- The stiff base of an upholstered saddle on which a rider sits astride.
- Datum: the middle of the upright plate ahead of the saddle; distances run rearward from its face.
- It lies on a steel seat plate that spans 87 to 255 mm and is 112 to 124 mm wide.
- Four M6 screws come up from this plate at x ±44, 105 mm, and x ±48, 235 mm. Their nuts have 8 mm barrels and sit on top of the board.
- Foam is glued on top. A cover 1 mm thick is pulled round the edge and stapled underneath.
- Legs pass on both sides: no wider than 270 mm, narrow in front. No longer than 360 mm.
- Load 1,000 N. Indoor use. 150 a year.

The cover is stapled on, so the board must hold staples, and it must be stiff where it overhangs the steel. Plywood does both and can be routed to a free outline without a tool for 150 a year.

The outline is an egg: narrow in front between the thighs and about 245 mm wide at its widest, 185 mm back. It starts 2 mm behind the upright plate, which leaves room for the cover, and is 325 mm long.

It overhangs the seat plate by 85 mm in front and 72 mm behind. If half the load acted 60 mm out, the moment would be 30 N m. At the plate's front edge the board is about 190 mm wide; at 12 mm thickness its modulus is 4,560 mm³, so the stress is about 7 MPa.

The lower edge is rounded to 8 mm, so that the cover turns under without a sharp line. Four 8 mm holes take the nuts from above, and the screws pull their flanges down onto the wood.

CAD program (CadQuery, mm):

```python
"""Saddle board. x to the right, y forward, z up from its underside; the upright plate's rear face, from which the brief measures, lies at y = -75."""

import cadquery as cq

SADDLE_PLAN = [(0, -77), (46, -93), (94, -157), (122, -245), (112, -321), (69, -383), (0, -402)]
SADDLE_BOARD = 12
SADDLE_EDGE = 8
SEAT_SCREWS = [(44, -180), (48, -310)]


def mirrored(half):
    """The right half of an outline or of a set of places, and then its left half."""
    return [*half, *[(-c[0], *c[1:]) for c in reversed(half) if c[0]]]


def saddle_outline():
    egg = cq.Edge.makeSpline([cq.Vector(*s) for s in mirrored(SADDLE_PLAN)], periodic=True)
    spots = [egg.positionAt(k / 24) for k in range(24)]
    return cq.Workplane("XY").spline(spots, periodic=True, parameters=list(range(25)), makeWire=True)


base = saddle_outline().extrude(SADDLE_BOARD).faces("<Z").edges().fillet(SADDLE_EDGE)

result = (
    base.faces(">Z")
    .workplane(origin=(0, 0, 0))
    .pushPoints(mirrored(SEAT_SCREWS))
    .hole(2 * 4)
)
```
